Cooling water enters and leaves a flat acrylic jacket through this part, which joins the jacket's underside to two hose nipples. Datum: seat floor in the jacket, midway between the nipples, at their shoulder plane; y rearward, z up.

- Seat: 60.2 x 32.2 mm, corners R5, 1 mm deep, centred at y = -18. Water holes of 8 mm at x = ±20, y = -24.
- Nipples: axes at x = ±20, z = -25, entering from the rear. Each has a 9.9 mm stem 14 mm long, then a 7.6 mm neck to 19 mm with a 7 x 1.5 mm O-ring. A 4 mm wide groove, 7.6 mm at its core, is centred 7 mm in.
- Nipples may swivel, and are renewed with hand tools from below.
- Room: down to z = -34, x = ±55.
- Pressure to 3 bar. Pushing on a hose takes an estimated 50 N.
- Tap water, 300 units yearly.

The water must turn from two vertical holes to two horizontal nipples, without leaking at 3 bar. A sawn acrylic block, milled and drilled, does this with straight holes and cements to the acrylic jacket.

A 60 x 32 mm spigot fits the seat. Pushing on a hose gives 50 N x 25 mm = 1.25 N·m, or 1250 / (60 x 32² / 6) = 0.12 MPa in the cement.

Each port is 10 mm in diameter and 16.2 mm deep. Against the 7.6 mm neck this leaves 1.2 mm for the 1.5 mm O-ring, a 20% squeeze. An 8 mm passage continues to the riser.

Pressure pushes each nipple out with 0.3 x 78.5 = 24 N. An M4 screw from below therefore crosses each port 6 mm beside its axis and lies in the stem's groove. It overlaps the stem by about 1 mm but clears the core, so the nipple can turn but not leave. Its thread starts above the port.

The block is 33 mm high, which leaves 3 mm of acrylic under the ports and 1 mm of air below.

CAD program (build123d, mm):

```python
"""Port block."""

from build123d import *

ANODE_T = 1
BASE_H = 50
BASE_Z = 2
DECK_Z = BASE_Z + BASE_H
RIM_H = 2
BODY_L = 204
LANE_DEPTH = 5
LANE_END = 78
ROOF_T = 1.5
SEAL_T = 0.5
RECESS_H = ANODE_T + SEAL_T
CHANNEL_PLATE_T = RECESS_H + ROOF_T + LANE_DEPTH
COVER_T = 8
SEAT_H = 1
FACE_Z = DECK_Z + RIM_H
UNDER_Z = FACE_Z - CHANNEL_PLATE_T - COVER_T
SEAT_Z = UNDER_Z + SEAT_H
PORT_X, PORT_Z = 20, 14
RISER_D = 8
RISERS = [(-PORT_X, LANE_END), (PORT_X, LANE_END)]
BLOCK_W, BLOCK_L, BLOCK_H, BLOCK_Y = 64, 36, 33, BODY_L / 2  # BLOCK_Y is its rear face
SPIGOT_W, SPIGOT_L, SPIGOT_H, SPIGOT_R = BLOCK_W - 4, BLOCK_L - 4, 2, 5
PORT_D, PORT_L, PASSAGE_L, PORT_DROP = 10, 16.2, 27, SEAT_Z - PORT_Z
KEEPER_ASIDE, KEEPER_BACK = 6, 7  # a screw lies across each stem's groove
KEEPER_HEAD_H, KEEPER_HOLE_L, KEEPER_TAP_L, KEEPER_DRILL_L = 2, 14, 23.5, 26
KEEPER_XS = (KEEPER_ASIDE - PORT_X, PORT_X - KEEPER_ASIDE)
M4 = 4
M4_CORE = 3.3
M4_HOLE = 4.3
UP = (Align.CENTER, Align.CENTER, Align.MIN)
FLIP = (180, 0, 0)

with BuildPart() as block:
    with BuildSketch():
        with Locations((0, -BLOCK_L / 2)):
            RectangleRounded(SPIGOT_W, SPIGOT_L, SPIGOT_R)
    extrude(amount=-SPIGOT_H)
    with Locations((0, -BLOCK_L / 2, -BLOCK_H)):
        Box(BLOCK_W, BLOCK_L, BLOCK_H - SPIGOT_H, align=UP)
    with Locations([(x, y - BLOCK_Y) for x, y in RISERS]):
        Hole(RISER_D / 2, PORT_DROP)
    with Locations([Location((x, 0, -PORT_DROP), (-90, 0, 0)) for x, _ in RISERS]):
        CounterBoreHole(RISER_D / 2, PORT_D / 2, PORT_L, PASSAGE_L)
    with Locations([Location((x, -KEEPER_BACK, -BLOCK_H), FLIP) for x in KEEPER_XS]):
        CounterBoreHole(M4_HOLE / 2, RISER_D / 2, KEEPER_HEAD_H, KEEPER_HOLE_L)
        CounterBoreHole(M4_CORE / 2, M4 / 2, KEEPER_TAP_L, KEEPER_DRILL_L)

result = block.part
```
